Front wall of a vacuum oven's cabinet, carrying door and control fascia. Its face is y 0; x runs right and z up from the cabinet's lower left corner.

- It fits between a floor at z 1.5 and a roof at z 479, whose side corners have R4. The right wall's inner face is x 659.
- A hot chamber, 285 x 305 with R22.5, passes through at x 411, z 238. Its rim, 296 x 316, goes through from behind.
- Fascia: M4 screws at x 9 and 141, z 40, 280 and 440. Instruments reach back between x 36 and 129, z 40 and 450.
- Hinges: M5 screws through the right side at y 15, z 45.5, 75.5, 405 and 435; about 155 N sideways at each. The vacuum's load goes from the door straight to the chamber.
- Latch keeper: M5 at x 187, z 139 and 169; pull 100 N.
- Foot nuts, 18 across, stand at x 40 and 620, y 20.
- The left panel begins at y 9.5.
- 1,000 a year.

Door and fascia hang on this wall, but the vacuum's load doesn't reach it, so 1 mm DC01 is enough, cut by laser, folded and coated after welding. Threads for hinges and keeper lie in thicker steel behind it; the sheet has 6.6 mm holes, which give an M5 screw 0.8 mm of play all round.

The chamber opening is 300 x 320 with R30. That leaves 7.5 mm of air round the hot wall, and still 2 mm for the rim to pass.

Flanges 24 mm deep at top, bottom and right stiffen the face and give the neighbours a surface to be welded to. The left return is only 9 mm deep, since the side panel starts there. Along top and bottom the face stops 4 mm short of the sides; at the top that clears the roof's rounded corners. Two notches in the lower flange clear the foot nuts by 3 mm.

The fascia's opening, 114 x 430, lets its instruments through and leaves a border for six screws.

CAD program (CadQuery, mm):

```python
"""Front frame."""

import cadquery as cq

SKIN, PLATE, BEND_R = 1, 1.5, 1  # the two steel sheets and their inner bend radius
CORNER_R = 2
CLEAR = {3: 3.4, 4: 4.5, 5: 5.5, 6: 6.6, 8: 9}  # clearance holes
WIDTH = 660
HEIGHT = 480
ROOF_R = 4
STRIP = 21
POST = 9
FLANGE, LIP = 24, 10
FOOT_X = (40, WIDTH - 40)
FOOT_NOTCH = (24, 16)
COLUMN_W = 150
BAY_MOUTH_W = 114
BAY_MOUTH_H = 430
FASCIA_SCREWS = [(x, HEIGHT / 2 + z) for x in (9, COLUMN_W - 9) for z in (-200, 40, 200)]
DOOR_W = 498
DOOR_H = 476
DOOR_BACK = -30
AXIS_X, AXIS_Z = WIDTH - DOOR_W / 2, DOOR_H / 2
HINGE_ANGLE_L = 114
HINGE_Y = DOOR_BACK / 2
HINGE_Z = (PLATE + SKIN + BEND_R + HINGE_ANGLE_L / 2, HEIGHT - 2 * SKIN - BEND_R - HINGE_ANGLE_L / 2)
HINGE_SCREW_Y, SCREW_PAIR = 30, (-15, 15)
LATCH_X = WIDTH - DOOR_W + 25
KEEPER_SCREW_Z = -84
CHAMBER_W = 280
CHAMBER_H = 300
CHAMBER_R = 20
WALL = 2.5
LINER_W, LINER_H, LINER_R = CHAMBER_W + 2 * WALL, CHAMBER_H + 2 * WALL, CHAMBER_R + WALL
MOUTH_GAP = 7.5

HINGE_HOLES = [(HINGE_Y + HINGE_SCREW_Y, z + dz) for z in HINGE_Z for dz in SCREW_PAIR]

top, right = HEIGHT - SKIN, WIDTH - SKIN

# Front sheet with the top and bottom flanges
length = WIDTH - 2 * ROOF_R
upright = (
    cq.Workplane("XY", origin=(ROOF_R, 0, PLATE))
    .box(length, FLANGE, top - PLATE, centered=False)
    .edges("|X and <Y")
    .fillet(BEND_R + SKIN)
    .cut(
        cq.Workplane("XY", origin=(ROOF_R, SKIN, PLATE + SKIN))
        .box(length, FLANGE, top - PLATE - 2 * SKIN, centered=False)
        .edges("|X and <Y")
        .fillet(BEND_R)
    )
)

# Front sheet with the side flanges, the left one shorter
height = HEIGHT - 2 * STRIP
across = (
    cq.Workplane("XY", origin=(0, 0, STRIP))
    .box(right, FLANGE, height, centered=False)
    .edges("|Z and <Y")
    .fillet(BEND_R + SKIN)
    .cut(
        cq.Workplane("XY", origin=(SKIN, SKIN, STRIP))
        .box(right - 2 * SKIN, FLANGE, height, centered=False)
        .edges("|Z and <Y")
        .fillet(BEND_R)
    )
    .cut(cq.Workplane("XY", origin=(0, POST, STRIP)).box(SKIN, FLANGE, height, centered=False))
)

frame = upright.union(across)

# Chamber and bay mouths
frame = frame.cut(
    cq.Workplane("XZ", origin=(AXIS_X, 0, AXIS_Z))
    .rect(LINER_W + 2 * MOUTH_GAP, LINER_H + 2 * MOUTH_GAP)
    .extrude(-SKIN)
    .edges("|Y")
    .fillet(LINER_R + MOUTH_GAP)
)
frame = frame.cut(
    cq.Workplane("XZ", origin=(COLUMN_W / 2, 0, HEIGHT / 2))
    .rect(BAY_MOUTH_W, BAY_MOUTH_H)
    .extrude(-SKIN)
    .edges("|Y")
    .fillet(LIP)
)

# Foot notches
frame = frame.cut(
    cq.Workplane("XY", origin=(0, 0, PLATE))
    .pushPoints([(x, FLANGE) for x in FOOT_X])
    .rect(FOOT_NOTCH[0], 2 * FOOT_NOTCH[1])
    .extrude(SKIN)
    .edges("|Z")
    .fillet(CORNER_R)
)

# Fascia, keeper and hinge screws
frame = frame.cut(
    cq.Workplane("XZ").pushPoints(FASCIA_SCREWS).circle(CLEAR[5] / 2).extrude(-SKIN)
)
frame = frame.cut(
    cq.Workplane("XZ")
    .pushPoints([(LATCH_X, AXIS_Z + KEEPER_SCREW_Z + z) for z in SCREW_PAIR])
    .circle(CLEAR[6] / 2)
    .extrude(-SKIN)
)
frame = frame.cut(
    cq.Workplane("YZ", origin=(right - SKIN, 0, 0))
    .pushPoints(HINGE_HOLES)
    .circle(CLEAR[6] / 2)
    .extrude(SKIN)
)

result = frame
```
